- Holds the upper ends of the two pivot bolts of a folding propeller, so that they are supported on both sides of the blades.
- Datum: rotor axis, on top of the hub's posts.
- Hub below: four M4 screws pass at (±17, ±6.5).
- Pivot bolts: M5 at x ±36, each through a steel bush that ends level with the posts. A 22 mm nylon washer lies round each bush, on the blade.
- Loads: each blade pulls outward with about 2.4 kN, half of it taken here; each also lifts with up to 74 N.
- Spins at 4,250 rpm at peak thrust, outdoors and wet.
- 900 needed a year.

A flat plate does this job, so I cut it by laser from 3.04 mm 7075-T6 sheet.

Half of each blade's pull is 1.2 kN. On a 5 mm bolt that bears with 1,200 / (5 × 3.04) = 79 MPa. Both blades pull against each other through the plate's middle, where 18 mm of width remains beside a 16 mm centre hole. There the stress is 1,200 / (18 × 3.04) = 22 MPa.

The pivot holes are 5.2 mm, close on the bolts, so that the strap takes up its share of the pull early. The screw holes are 4.5 mm and leave room to line up. The outline runs from 17 mm radius at the waist to 12 mm round each bolt.

The part in OpenSCAD (millimetres):

```openscad
// Hub strap.

$fn = 96;

CLEAR_M4 = 4.5;  // clearance hole
PIVOT_X = 36;
STRAP_T = 3.04;
HUB_WAIST = 17;
HUB_END_R = 12;
HUB_SCREW = [17, 6.5];
HUB_BORE = 16;
STRAP_PIVOT_HOLE = 5.2;  // close on the bolt, which takes the blade's 2.4 kN pull in double shear

eps = 0.01;

function quarters(x, y) = [[x, y], [-x, y], [-x, -y], [x, -y]];

HUB_SCREWS = quarters(HUB_SCREW[0], HUB_SCREW[1]);
PIVOTS = [[PIVOT_X, 0], [-PIVOT_X, 0]];

// Round at each pivot and at the waist, joined by tangents.
module link_outline() {
    hull() {
        circle(r = HUB_WAIST);
        for (p = PIVOTS)
            translate(p) circle(r = HUB_END_R);
    }
}

module holes(d, spots) {
    for (p = spots)
        translate([p[0], p[1], -eps])
            cylinder(d = d, h = STRAP_T + 2 * eps);
}

module hub_strap() {
    difference() {
        linear_extrude(STRAP_T) link_outline();
        holes(HUB_BORE, [[0, 0]]);
        holes(CLEAR_M4, HUB_SCREWS);
        holes(STRAP_PIVOT_HOLE, PIVOTS);
    }
}

hub_strap();
```
